- Carries the wheel of a small caster and swivels freely, so that the wheel trails behind the car's motion.
- Datum: swivel axis and floor.
- Top: a loose ball cup, 25.4 mm across, lies on the fork 30.9 mm above the floor. A rivet with a 5 mm shoulder passes through; its 8.5 mm head sits below.
- Wheel: 25 mm diameter, hub 14.6 mm wide, on a 4 mm axle riveted at both outer faces.
- Room: four screw ends reach down to 28.6 mm above the floor, 18 mm from the axis. Below 27 mm the space is free to a 35 mm radius.
- Load: 20 N up at the wheel.
- 20,000 a year, indoors.

A wheel between two legs under a flat top is a channel, so the fork is one stamped blank of 1.2 mm steel with two bends, zinc plated. Inside, it is 15 mm wide, which gives the hub 0.4 mm of play.

The axle sits 12.5 mm above the floor and 13.5 mm behind the swivel. That trail turns the wheel into line, and the wheel's far edge still sweeps only about 26 mm. The moment is 20 x 13.5 = 270 N mm; the legs run the full length of the top, and their depth carries it easily.

The top is 23.5 mm long, and its corners swing at less than 15 mm radius, inside the screw ends. Below, each leg tapers in a curve to a 5 mm radius eye, which leaves 2.95 mm of steel round the 4.1 mm axle hole. The swivel hole is 5.2 mm, a running fit on the rivet.

CAD program (build123d, mm):

```python
"""Caster fork."""

import math
from build123d import *

running_play = 0.2
deck_under = 44.6
standoff_l = 10
plate_t = 1
plate_z = deck_under - standoff_l - plate_t
ball_d = 3
groove_deep = 1.1
ball_z = plate_z + groove_deep - ball_d / 2
cup_t = 0.8
cup_z = ball_z - ball_d / 2 - cup_t
fork_t, fork_bend, fork_gap, fork_front, fork_back, fork_eye_r, fork_belly = 1.2, 1.2, 15, -11.5, 12, 5, (-4.5, 15.5)
trail = 13.5
roller_d = 25
rivet_d = 5
axle_d = 4
rivet_play = 0.1


def polar(radius, angle):
    return radius * math.cos(angle), radius * math.sin(angle)


def outline(points, plane=Plane.XZ):
    """A closed polygon, whose corners (u, v, radius) are rounded."""
    with BuildSketch(plane) as sketch:
        with BuildLine():
            Polyline(*[p[:2] for p in points], close=True)
        make_face()
        for u, v, radius in (p for p in points if len(p) == 3):
            fillet(sketch.vertices().sort_by_distance((u, v, 0))[0], radius)
    return sketch.sketch


fork_knee, roller_z = cup_z - fork_t - fork_bend, roller_d / 2


def fork_leg():
    """A leg seen from the side, from the top of the web down round the axle."""
    under, back = (Vector(trail, roller_z) + Vector(polar(fork_eye_r, math.radians(a))) for a in (-104, 22))
    with BuildSketch() as leg:
        with BuildLine():
            Polyline(back, (fork_back, fork_knee - 1), (fork_back, cup_z), (fork_front, cup_z), (fork_front, fork_knee - 1))
            belly = TangentArc((fork_front, fork_knee - 1), fork_belly, tangent=(0, -1))
            TangentArc(fork_belly, under, tangent=belly % 1)
            RadiusArc(under, back, -fork_eye_r)
        make_face()
    return leg.sketch


def channel(grow):
    y, z = fork_gap / 2 + grow, cup_z - fork_t + grow
    return outline([(-y, 0), (y, 0), (y, z, fork_bend + grow), (-y, z, fork_bend + grow)], Plane.YZ)

with BuildPart() as fork:
    extrude(channel(fork_t), 2 * trail, both=True)
    extrude(channel(0), 2 * trail, both=True, mode=Mode.SUBTRACT)
    extrude(Plane.XZ * fork_leg(), fork_gap, both=True, mode=Mode.INTERSECT)
    with Locations((0, 0, cup_z)):
        Cylinder((rivet_d + running_play) / 2, 4 * fork_t, mode=Mode.SUBTRACT)
    with Locations((trail, 0, roller_z)):
        Cylinder((axle_d + rivet_play) / 2, 2 * fork_gap, rotation=(90, 0, 0), mode=Mode.SUBTRACT)

result = fork.part
```
